Inside the tower of a hospital robot, two uprights carry the computer, the sensors and the covers. They need a tie near the top, so that they act as one frame when someone pulls the tower sideways. The uprights are 30 mm square slotted aluminium profile with 8 mm slots, standing 330 mm apart between centres. Each has an 8.2 mm hole straight through, 20 mm below its top, on the line to the other upright, for an M8 × 45 button-head screw from outside. With 200 N sideways at the top, each joint has to pass about 40 N m. The tower is closed and dry. One per robot, 200 a year.

A joint with a single screw passes bending only through the width of the faces it clamps. I therefore use the same 30 mm square profile as the uprights, so the end covers the upright's full face. With 5 kN in the screw and 15 mm from its axis to the edge, it takes 75 N m to tip the joint open over that edge, against 40 asked.

The screw's 14 mm head alone can't hold that 5 kN. It would lie across the upright's open slot, on two lips 2.2 mm thick. Each would take 2.5 kN about 3 mm from its root, over some 17 mm of length: 7500 / (17 × 2.2² / 6) = 550 MPa, where the profile yields near 200. The lips would start to bend at about 1.8 kN, which holds only 27 N m of the 40. I therefore ask the uprights' designer for a plate of S235 steel under each head, 28 × 28 × 5 mm with a 9 mm hole, and for screws M8 × 50 in place of the 45, which keeps their depth in the crossbar. The plate bridges the slot and rests on the upright's solid corners, about 6 mm out from where each half of the head presses: 2500 × 6 / (19 × 5² / 6) = 190 MPa, where the steel yields at 235. It is 2 mm narrower than the upright, so that it doesn't stand out under the covers, but it must be held square while the screw is tightened, or it turns with the head. The model below has only the crossbar.

The length is the clear distance, 330 − 30 = 300 mm. The ends are sawn square, since they set the uprights parallel.

The profile's core hole is 6.8 mm, which is the tapping size for M8, so both ends are tapped 22 mm deep without drilling. The screw passes 5 mm of plate and 30 mm of upright and enters 15 mm, nearly twice its diameter, which is enough in aluminium.

The part in CadQuery (millimetres):

```python
"""Crossbar."""

import cadquery as cq

PROFILE = 30
PROFILE_SLOT = 8.2
PROFILE_LIP = 2.2
PROFILE_CORE = 6.8
UPRIGHT_X = 165

PROFILE_GROOVE = [(PROFILE / 2, -PROFILE_SLOT / 2), (PROFILE / 2 - PROFILE_LIP, -PROFILE_SLOT / 2), (PROFILE / 2 - PROFILE_LIP, -8.25), (10.3, -8.25), (6, -4.2)]
PROFILE_SIDE = [*PROFILE_GROOVE, *[(u, -v) for u, v in PROFILE_GROOVE[::-1]], (PROFILE / 2, PROFILE / 2 - 1), (PROFILE / 2 - 1, PROFILE / 2)]
PROFILE_OUTLINE = [(c * u - s * v, s * u + c * v) for c, s in ((1, 0), (0, 1), (-1, 0), (0, -1)) for u, v in PROFILE_SIDE]
CROSSBAR_L, PROFILE_TAPPED = 2 * UPRIGHT_X - PROFILE, 22

result = (
    cq.Workplane("XY")
    .polyline(PROFILE_OUTLINE)
    .close()
    .circle(PROFILE_CORE / 2)
    .extrude(CROSSBAR_L)
    # for M8 x 50, each with a 5 mm steel plate under its head
    .faces("<Z")
    .workplane(origin=(0, 0, 0))
    .hole(8, PROFILE_TAPPED)
    .faces(">Z")
    .workplane(origin=(0, 0, CROSSBAR_L))
    .hole(8, PROFILE_TAPPED)
)
```
